A depth camera of about 110 g must ride beside a robot's gripper and look along it at the jaws. Please design its carrier.

Measure from the tool flange along the gripper's axis (z), and outward from that axis (x). The gripper's flat side lies at x = 15 and has two M3 threads, 7 deep, at z 34, 14 either side of centre. The camera bolts on from behind with two M3 screws 45 apart, on a line at x = 113, and its back sits at z = 25. The gripper's face is free from z 21 to 45 over a width of 40. The jaws' tips lie on the axis at z 179.

Allow for 10 g when the arm stops hard or knocks something. The picture should not shake in normal moves. 100 a year, indoors, in view.

One strip with two folds carries the camera, so it is laser cut from 4 mm 5052, folded and powder coated. The foot's two holes begin only 3.6 mm from the bend, where folding would draw them oval, so they are drilled after it. No tool is needed for 100 a year.

The foot lies on the gripper from z 22 to 42, 38 wide, with two 3.4 holes over the threads. A 38 mm stem runs outward and ends in a rounded crossbar of 92 × 25, whose two 3.4 holes stand 45 apart at x 113. On their line its front face lies at z 25, as the camera asks.

On a straight stem the camera would look past the jaws. If it is some 25 mm deep, their tips would lie 129 mm ahead of it and 113 mm aside, or 41° off its axis, and a depth camera commonly sees only about 29° to each side that way. So the crossbar is tilted by 30° toward the jaws. From the camera's front their tips then lie 132 mm along the gripper and 101 mm aside, or at 37°, which is 7° off its axis.

To keep the camera's back at z 25, the fold at the gripper is 80°, so that the stem leans back toward the flange, and a second fold of 40° at x 92 turns it toward the jaws. The gripper's adapter ends at z 20 and reaches out to x 20. With the foot from z 21 the leaning stem would clear it by only 0.3 mm, so the foot starts at z 22, which leaves 1.2 mm.

At 10 g the camera pulls 10.8 N on a 90 mm lever, or 0.97 N m, and the plate's own 59 g beyond the foot add 0.37 N m. Across the foot's screw holes 31.2 × 4 mm remain, which gives about 16 MPa. Under its own weight the camera bends the stem by some 0.02 mm, so the 4 mm is there for a steady picture more than for strength. Each fold's inside radius equals the thickness.

The model, in CadQuery:

```python
"""Camera plate. Takes a wrist depth camera by two M3 screws. z = 0 is the tool flange; the plate lies at negative x, so outward is -x here."""

import cadquery as cq

SIDES = (1, -1)
CLEAR = {2: 2.4, 2.5: 2.9, 3: 3.4, 4: 4.5, 5: 5.5, 6: 6.6, 8: 9}  # ISO 273, medium
GRIPPER_T = 30
T_BAR, T_STEM, T_THICK, T_REACH, T_Z, T_FOOT, T_HOLES, T_SCREWS = (92, 25), 38, 4, 113, 22, 20, 45, (14, 34)
T_SEAT, T_TILT, T_FOLD = 25, 30, 26.3  # height of the camera's back, its tilt toward the jaws, and the second fold's distance from its screws; so the stem leans back by 10 degrees


def bent_sheet(corners, t, radius, width):
    """A bent sheet, centred on y = 0, whose one face runs through the corners (x, z); the metal lies to the left of it, and so does the inside of every bend."""
    path = [cq.Vector(*c) for c in corners]
    normals = [cq.Vector(0, 0, 1).cross((b - a).normalized()) for a, b in zip(path, path[1:])]
    back = []
    for k, p in enumerate(path):
        a, b = normals[max(k - 1, 0)], normals[min(k, len(normals) - 1)]
        back.append(p + (a + b) * (t / (1 + a.dot(b))))
    sheet = (
        cq.Workplane("XZ")
        .polyline([(p.x, p.y) for p in path + back[::-1]])
        .close()
        .extrude(width / 2, both=True)
    )
    for points, r in ((path, radius + t), (back, radius)):
        for p in points[1:-1]:
            sheet = sheet.edges("|Y").edges(cq.selectors.NearestToPointSelector((p.x, 0, p.y))).fillet(r)
    return sheet


# The camera's back, from the middle between its screws; z is the way it looks.
CAMERA_SEAT = cq.Plane(cq.Location((-T_REACH, 0, T_SEAT), (0, 1, 0), T_TILT))
CAMERA_BAR = [CAMERA_SEAT.toWorldCoords((u, 0, -T_THICK)) for u in (0, T_FOLD)]
CAMERA_PLATE_PATH = [*[(p.x, p.z) for p in CAMERA_BAR], (-GRIPPER_T / 2, T_Z), (-GRIPPER_T / 2, T_Z + T_FOOT)]

stem = bent_sheet(CAMERA_PLATE_PATH, T_THICK, T_THICK, T_STEM)

bar = (
    cq.Workplane(CAMERA_SEAT)
    .slot2D(*T_BAR, 90)
    .pushPoints([(0, s * T_HOLES / 2) for s in SIDES])
    .circle(CLEAR[3] / 2)
    .extrude(-T_THICK)
)

camera_plate_screws = (
    cq.Workplane("YZ", origin=(-GRIPPER_T / 2, 0, 0))
    .pushPoints([(s * T_SCREWS[0], T_SCREWS[1]) for s in SIDES])
    .circle(CLEAR[3] / 2)
    .extrude(-T_THICK)
)

result = stem.union(bar).cut(camera_plate_screws)
```
